On top of an upright aircraft engine, a plate must carry a rotor's fixed axle beside the crank and let it slide to tension a belt. From the crank's axis at the engine's deck, the engine offers a 48 mm pilot and four M8 threads at x and y = ±32; a belt pulley's flange, 112 mm across, turns 47 mm above the deck, and the axle stands at x = 205.6, moves 16 mm inward and 8 outward, sits on a 68 mm flange, has a neck 20.8 mm wide and 28 long, is drawn outward by an M8 screw 16 mm below that flange, and is clamped by an M20 nut on a 50 mm washer under the plate. The rotor lifts with 2.45 kN and the belt pulls with 2.8 kN, 64 mm above the plate; for the belt to track, the axle may lean 0.2 degrees at most, and four plates are needed a year.

Stiffness decides this part, not strength. Lift and belt pull both lean the axle toward the crank: from 232 N m at the axle to 657 at the outer screws. In 6061-T6, 38.1 mm thick and about 110 wide, that bends the plate by some 0.13 degrees over 174 mm. At 25 mm it would be 0.45. Thicker is not possible: with 8 mm screw heads on top, the pulley's flange clears by only 0.9 mm.

It is milled from plate, which needs no tooling for four. The outline tapers outward, as the bending does. A 48 mm bore centres it on the pilot, and four 9 mm holes take the screws. The slot is 21 mm wide, and its straight sides are as long as the neck's flats plus all 24 mm of travel. A 9 mm bore from the outer end leads the draw screw to the axle.

CAD program (OpenSCAD, mm):

```openscad
// Drive plate. x and y run from the crank's axis, and the engine's deck lies at z = 2150.
// Deep enough that thrust and belt pull lean the axle by under 0.2 degrees.
// A draw screw in its end tensions the belt, to 2.8 kN on the axle when cold.

$fn = 192;
eps = 0.01;

DRIVE_T = 38.1;
CLEAR_8 = 9;    // clearance holes
CLEAR_20 = 21;
ENGINE_DECK = 2150;
DECK_SCREWS = [for (x = [-32, 32], y = [-32, 32]) [x, y]];
PILOT_D = 48;
TENON_D = 28;
TENON_W = 20.8;
BELT_TRAVEL = [-16, 8];  // the axle slides in to fit the belt, and out to tension it
PLATE_START = -62;
PLATE_END = 255;
START_HALF_W = 66;       // half widths at the sharp corners
END_HALF_W = 48;
START_R = 60;
END_R = 30;
BELT_CENTRES = 205.6;

DRIVE_TOP = ENGINE_DECK + DRIVE_T;
DRAW_Z = DRIVE_TOP - 16;


// Holes along z at these points.
module drilled(points, d, z0, z1) {
    for (p = points)
        translate([p[0], p[1], z0 - eps])
            cylinder(d = d, h = z1 - z0 + 2 * eps);
}


// A pair of rounded corners, tangent to the tapering sides.
module corner_pair(x, r) {
    taper = (START_HALF_W - END_HALF_W) / (PLATE_END - PLATE_START);
    y = START_HALF_W - taper * (x - PLATE_START) - r * sqrt(1 + taper * taper);
    for (side = [-1, 1])
        translate([x, side * y])
            circle(r);
}


module drive_plate_outline() {
    hull() {
        corner_pair(PLATE_START + START_R, START_R);
        corner_pair(PLATE_END - END_R, END_R);
    }
}


// Its straight sides are as long as the tenon's flats and their whole travel.
module belt_slot() {
    flats = ceil(sqrt(TENON_D * TENON_D - TENON_W * TENON_W));
    straight = flats + BELT_TRAVEL[1] - BELT_TRAVEL[0];
    translate([BELT_CENTRES + (BELT_TRAVEL[0] + BELT_TRAVEL[1]) / 2, 0])
        hull()
            for (side = [-1, 1])
                translate([side * straight / 2, 0])
                    circle(d = CLEAR_20);
}


difference() {
    translate([0, 0, ENGINE_DECK])
        linear_extrude(DRIVE_T)
            drive_plate_outline();
    drilled([[0, 0]], PILOT_D, ENGINE_DECK, DRIVE_TOP);
    drilled(DECK_SCREWS, CLEAR_8, ENGINE_DECK, DRIVE_TOP);
    translate([0, 0, ENGINE_DECK - eps])
        linear_extrude(DRIVE_T + 2 * eps)
            belt_slot();
    translate([BELT_CENTRES, 0, DRAW_Z])
        rotate([0, 90, 0])
            cylinder(d = CLEAR_8, h = PLATE_END - BELT_CENTRES + eps);
}
```
